This insulating body holds the 120 contacts of a board-stacking connector. We need 100,000 a year, cheaply. Heights are from the host board's top face.

- **Contacts:** 4 x 30 at 2.00 mm, 0.50 mm thick, inserted from below; widths along the rows of 30. Block 1.70 mm wide, from 0.5 to 2.3 mm. Lug 1.1 mm wide with 0.1 mm barbs, 0.3 mm out of one face, up to 2.3 mm. Fork 1.42 mm wide up to 3.6 mm; mated, 1.26 mm at its tip at 8.40 mm.
- **Below 0.5 mm:** leave the contacts free.
- **Mating pins:** 0.50 mm square with 0.2 mm tips, up to 0.5 mm off centre, entering 6.35 mm from the top face at 9.35 mm.
- **Load:** 4.2 kN on top, once, passed to the contacts, not their forks.
- **Limits:** 67 x 10 mm; -55 to +105 °C; UL 94 V-0; 500 V AC between contacts; never soldered.

The body must steer pins in, keep contacts apart and push them into the board. Without soldering heat, PA6-GF30 V0 is enough, moulded in a straight-pull tool parted at the underside.

Every pocket opens downward with 0.5 degree of draft. Its groove is 1.38 mm long at the top, leaving 0.06 mm beside each spread fork tip. A 0.8 mm lip covers the tips. Its 1.5 mm funnel catches pins up to 0.65 mm off centre and narrows to a 0.65 mm square.

The lowest 1.8 mm is a parallel seat, whose 0.46 mm width grips the 0.50 mm block upright. The seat ends in ledges over shoulders and lug: 35 N a contact on 0.30 mm² is 117 MPa, applied once. Between blocks 0.30 mm of wall remains.

Two rails, 0.5 mm high under the long edges, stop the stroke on the board and keep the space below free. Overall it is 60.6 x 8.4 mm.

The model, in FreeCAD:

```python
"""Housing."""

import FreeCAD as App
import Part
from FreeCAD import Vector
from math import radians, tan

PITCH, ROWS, POSITIONS = 2.0, 4, 30
PIN = 0.5  # side of the square tail, and thickness of the strip
HEIGHT = 9.35
LENGTH, WIDTH, DRAFT, EDGE_R = 60.6, 8.1, 0.5, 0.1
BAND_WIDTH, BAND_TOP, BAND_CHAMFER = 8.4, 3.5, 0.15
RAIL_WIDTH, RAIL_HEIGHT, RAIL_DRAFT = 0.5, 0.5, 5
FUNNEL, ENTRY = 1.5, 0.65  # PC/104-Plus socket, for a pin of 0.5 square
THROAT = HEIGHT - (FUNNEL - ENTRY) / 2
ROOF = HEIGHT - 0.8  # underside of the lip that shields the fork's tips
GROOVE_WIDTH, GROOVE_LENGTH = 0.56, 1.38  # at the roof; the spread arms have 0.06 of room
GRIP = 0.04  # the seat is so much narrower than the block, and holds the tail upright
LEAD_IN, LEAD_ACROSS, LEAD_ALONG = 0.3, 0.1, 0.03  # depth and flare of the seat's mouth
BLOCK_WIDTH, SHOULDER = 1.7, 2.3
LUG_WIDTH = 1.1
LUG_RISE = 0.3


def drafted(width, length, height, draft, base):
    """A block centred on base that narrows away from it; a negative height goes down."""
    x, y, h = width / 2, length / 2, abs(height)
    inset = h * tan(radians(draft))
    block = Part.makeWedge(
        -x, 0, -y, -y + inset, -x + inset,
        x, h, y, y - inset, x - inset,
    )
    # The wedge narrows along its Y
    block.rotate(Vector(0, 0, 0), Vector(1, 0, 0), 90 if height > 0 else -90)
    block.translate(base)
    return block


def rectangle(width, length, centre):
    """A closed wire, parallel to XY."""
    x, y = width / 2, length / 2
    corners = [(-x, -y), (x, -y), (x, y), (-x, y), (-x, -y)]
    return Part.makePolygon([centre + Vector(a, b, 0) for a, b in corners])


def edges_at(shape, z):
    """The edges that lie at height z."""
    return [e for e in shape.Edges if all(abs(v.Z - z) < 1e-5 for v in e.Vertexes)]


def pocket():
    """The room for one contact: a cross in plan under a lip with a funnel, and below it the block's seat."""
    parts = []
    # Channel for the mating pin, and groove for the fork
    for width, length, top in ((ENTRY, ENTRY, THROAT), (GROOVE_WIDTH, GROOVE_LENGTH, ROOF)):
        flare = 2 * (top - RAIL_HEIGHT) * tan(radians(DRAFT))
        parts.append(
            drafted(width + flare, length + flare, top - RAIL_HEIGHT, DRAFT, Vector(0, 0, RAIL_HEIGHT))
        )
    # Seats of block and lug, each with a lead-in; their ends are the ledges
    for x, width, length in ((0, PIN - GRIP, BLOCK_WIDTH), (LUG_RISE, PIN, LUG_WIDTH)):
        mouth = Vector(x, 0, RAIL_HEIGHT)
        seat = Part.makeBox(
            width, length, SHOULDER - RAIL_HEIGHT, mouth - Vector(width / 2, length / 2, 0)
        )
        lead_in = Part.makeLoft(
            [
                rectangle(width + 2 * LEAD_ACROSS, length + 2 * LEAD_ALONG, mouth),
                rectangle(width, length, mouth + Vector(0, 0, LEAD_IN)),
            ],
            True,
            True,
        )
        parts += [seat, lead_in]
    # Funnel
    parts.append(drafted(FUNNEL, FUNNEL, THROAT - HEIGHT, 45, Vector(0, 0, HEIGHT)))

    room = parts[0]
    for part in parts[1:]:
        room = room.fuse(part).removeSplitter()
    return room


room = pocket()

# Band along the foot, chamfered on its long sides
foot = Vector(0, 0, RAIL_HEIGHT)
band = drafted(BAND_WIDTH, LENGTH, BAND_TOP - RAIL_HEIGHT, DRAFT, foot)
long_edges = [e for e in edges_at(band, BAND_TOP) if e.Length > BAND_WIDTH]
band = band.makeChamfer(BAND_CHAMFER, long_edges)
# Body
body = drafted(WIDTH, LENGTH, HEIGHT - RAIL_HEIGHT, DRAFT, foot)
housing = band.fuse(body).removeSplitter()
housing = housing.makeFillet(EDGE_R, edges_at(housing, HEIGHT))
# Stand-off rails, which seat on the board
rails = [
    drafted(RAIL_WIDTH, LENGTH, -RAIL_HEIGHT, RAIL_DRAFT, Vector(x, 0, RAIL_HEIGHT))
    for x in (-(BAND_WIDTH - RAIL_WIDTH) / 2, (BAND_WIDTH - RAIL_WIDTH) / 2)
]
housing = housing.multiFuse(rails).removeSplitter()
# Contact pockets
pockets = [
    room.translated(Vector((i - (ROWS - 1) / 2) * PITCH, (j - (POSITIONS - 1) / 2) * PITCH, 0))
    for i in range(ROWS)
    for j in range(POSITIONS)
]

result = housing.cut(pockets)
Part.show(result)
```
